An electric aircraft's motor is fixed to the open front end of its plastic nose. We need the front half of that joint. Distances run aft from the front face of the nose's lip.

- The lip is 1.2 mm thick and its front is 39 mm across outside. Its opening is 33.2 mm round with four flats, 31.2 across, level and upright.
- Behind the lip lies a 0.8 mm plate, then the motor's face. Four M3 threads sit on a 25 mm circle, at top, bottom and both sides. The motor's air openings lie between them, round a 13 mm radius.
- A spinning disc of 22 mm ends 2 mm ahead of the lip. A 9.6 mm hub on the axis reaches 0.5 mm behind the lip's front.
- Peak torque is 0.6 N m and thrust 28 N. A bad landing can knock the hub straight aft.
- All the motor's cooling air enters here.
- Yearly need: 200.

The part must pass torque and knocks into a thin plastic lip, and let air through. A 38 mm flange, 1 mm thick, bears on the lip's front and spreads a knock. It leaves 1 mm to the spinning disc.

Behind it a spigot of 33 mm with flats 31 across fills the lip's 1.2 mm depth. The flats take the torque: 0.6 N m over four flats, each with a lever of 5.7 mm, is about 26 N apiece. The screws need only clamp.

Their heads would foul the disc, so the 3.4 mm holes are countersunk flush. Four curved slots, 4 mm wide, lie between the screws in line with the motor's openings and give about 185 mm² for air. The 12 mm bore clears the hub by 1.2 all round.

I mill it from 6061, with spigot, bore and slots in one set-up so that they stay concentric. It is then faced, countersunk and anodised.

CAD program (CadQuery, mm):

```python
"""Firewall. The nose ring. Its flange bears a knock on the spinner, and the flats of its spigot the motor's torque.

The origin is the middle of the flange's front face, 1 mm ahead of the lip's front; z points forward, so the part lies at minus z.
"""

import math

import cadquery as cq

NOSE_R = 19
MOTOR_CROSS = 25
FIREWALL_T, FIREWALL_STEP, FIREWALL_SPIGOT, FIREWALL_FLATS, FIREWALL_BORE = 2.2, 1, 33, 31, 12
SLOT_R, SLOT_W, SLOT_ARC = 13.5, 4, 36
MOTOR_SCREWS = [(MOTOR_CROSS / 2 * x, MOTOR_CROSS / 2 * y) for x, y in ((1, 0), (0, 1), (-1, 0), (0, -1))]


def firewall_spigot():
    flats = cq.Workplane("XY").rect(FIREWALL_FLATS, FIREWALL_FLATS).extrude(-FIREWALL_T)
    return cq.Workplane("XY").circle(FIREWALL_SPIGOT / 2).extrude(-FIREWALL_T).intersect(flats)


def cooling_slot(radius=SLOT_R, width=SLOT_W):
    def at(r, angle, along=0):
        a = math.radians(angle)
        return r * math.cos(a) - along * math.sin(a), r * math.sin(a) + along * math.cos(a)

    inner, outer = radius - width / 2, radius + width / 2
    start, end = 45 - SLOT_ARC / 2, 45 + SLOT_ARC / 2
    return (
        cq.Workplane("XY")
        .moveTo(*at(outer, start))
        .threePointArc(at(outer, 45), at(outer, end))
        .threePointArc(at(radius, end, width / 2), at(inner, end))
        .threePointArc(at(inner, 45), at(inner, start))
        .threePointArc(at(radius, start, -width / 2), at(outer, start))
        .close()
        .extrude(-FIREWALL_T)
    )


part = cq.Workplane("XY").circle(NOSE_R).extrude(-FIREWALL_STEP).union(firewall_spigot())
for turn in (0, 90, 180, 270):
    part = part.cut(cooling_slot().rotate((0, 0, 0), (0, 0, 1), turn))

result = (
    part.faces(">Z")
    .workplane(origin=(0, 0, 0))
    .hole(FIREWALL_BORE)
    .faces(">Z")
    .workplane(origin=(0, 0, 0))
    .pushPoints(MOTOR_SCREWS)
    .cskHole(3.4, 3.4 + 2 * 1.66, 90)
)
```
